An air filter-regulator has to hang on the side of a bench machine. Design its bracket, for 300 machines a year in a dry workshop.

Origin: the filter's axis, at the top of its head; x points to the machine, z up. The machine's wall is a sheet cover with its face at x = 35.4. It has M4 nuts at y = ±15, z = −13.

The filter's head is 38 mm square and hangs below z = 0. An M30 neck, 12 mm long, stands up from it and takes a ring nut 36 mm across and 9 mm high. Air fittings leave the head at y = ±19, z = −22, and the gauge faces away from the wall. The bracket goes on before the filter. Someone may pull down on the filter's bowl with 30 N.

The neck and ring nut ask for a flat shelf, and the wall for an upright flange, so this is a simple angle. I laser-cut it from 1.52 mm steel, fold, tumble and zinc plate it.

The shelf is 50 mm wide, reaches 22 mm beyond the filter's axis and has a 30.5 mm hole. It takes 1.5 mm of the neck, and the 9 mm ring nut still finds full thread. The flange turns down from the shelf and ends at z = −21. That covers the screws at z = −13 and leaves the space above the shelf open for the ring nut and knob.

A pull of 30 N acts 34 mm from the wall flange. Over 50 mm of width the fold sees about 53 MPa, safe for this steel without a gusset. Two 4.5 mm holes take the wall screws, whose heads have about 15 mm beside the filter's head.

The model, in CadQuery:

```python
"""Filter bracket."""

import cadquery as cq

SIDES = (-1, 1)
SHEET = 1.52
CLEAR = {3: 3.4, 4: 4.5, 5: 5.5, 6: 6.6, 8: 9, 10: 11}
SIDE_X = 266.6
KNOB_NECK = 30
FILTER_X = -302

wall = -SIDE_X - FILTER_X
bracket = (
    cq.Workplane("XZ")
    .polyline([
        (wall, -21),
        (wall, SHEET),
        (-22, SHEET),
        (-22, 0),
        (wall - SHEET, 0),
        (wall - SHEET, -21),
    ])
    .close()
    .extrude(25, both=True)
)
bracket = bracket.edges("|Y and >X and >Z").fillet(2 * SHEET)
bracket = bracket.edges(cq.selectors.NearestToPointSelector((wall - SHEET, 0, 0))).fillet(SHEET)

knob_hole = cq.Workplane("XY").circle((KNOB_NECK + 0.5) / 2).extrude(SHEET)
filter_screws = (
    cq.Workplane("YZ", origin=(wall - SHEET, 0, 0))
    .pushPoints([(s * 15, -13) for s in SIDES])
    .circle(CLEAR[4] / 2)
    .extrude(SHEET)
)

result = bracket.cut(knob_hole).cut(filter_screws)
```
